The clamp frame of a panel-handling tool tilts about a level 25 mm pin at the foot of a mast. We need the fixed part of that hinge.

From the middle of the hinge: two steel lugs, each 8 mm thick, come down from the mast with inner faces 30 mm either side. They will be cut to fit your outside. The frame's ears have inner faces 48.5 mm either side. Between pin and part go two flanged bronze bushes, 32 mm outside and 28 mm long, with flanges 40 mm across and 3 mm thick that face the ears.

A cylinder pushes the frame with up to 3.5 kN, 85 mm to one side of the middle. The frame turns 105 degrees, 200 times a day. Stay within 70 mm of the pin's axis. 150 a year.

The cylinder pushes from outside the hinge, so the nearer bush carries more than the whole force: 3.5 × (85 + 31) / 62 = 6.5 kN. That asks for bushes as far apart as the ears allow.

The ears leave 97 mm. Two 3 mm flanges and 0.5 mm of play at each side give a length of 90 mm. The flanges then take side load, and steel never rubs on steel.

It is turned from thick S355 tube with a bore of 30 mm or less, and is 50 mm outside and 32 mm inside when finished. The 9 mm wall keeps the bushes round under load, and its 50 mm end backs the full 40 mm flange. The boss stands 7 mm out beyond each lug, which leaves room for a weld all round. The bore is left 1 mm small for welding and finished to 32 mm afterwards, right through, so both bushes line up. All four rims have 1 mm chamfers, which lead the bushes in.

The part in CadQuery (millimetres):

```python
"""Hinge boss."""

import cadquery as cq

HINGE_D = 50
HINGE_L = 90
BUSH_D = 32


def sleeve(d, bore, length, edge=0):
    body = cq.Workplane("XY").circle(d / 2).circle(bore / 2).extrude(length)
    return body.faces("<Z or >Z").edges().chamfer(edge) if edge else body


result = sleeve(HINGE_D, BUSH_D, HINGE_L, 1).translate((0, 0, -HINGE_L / 2))
```
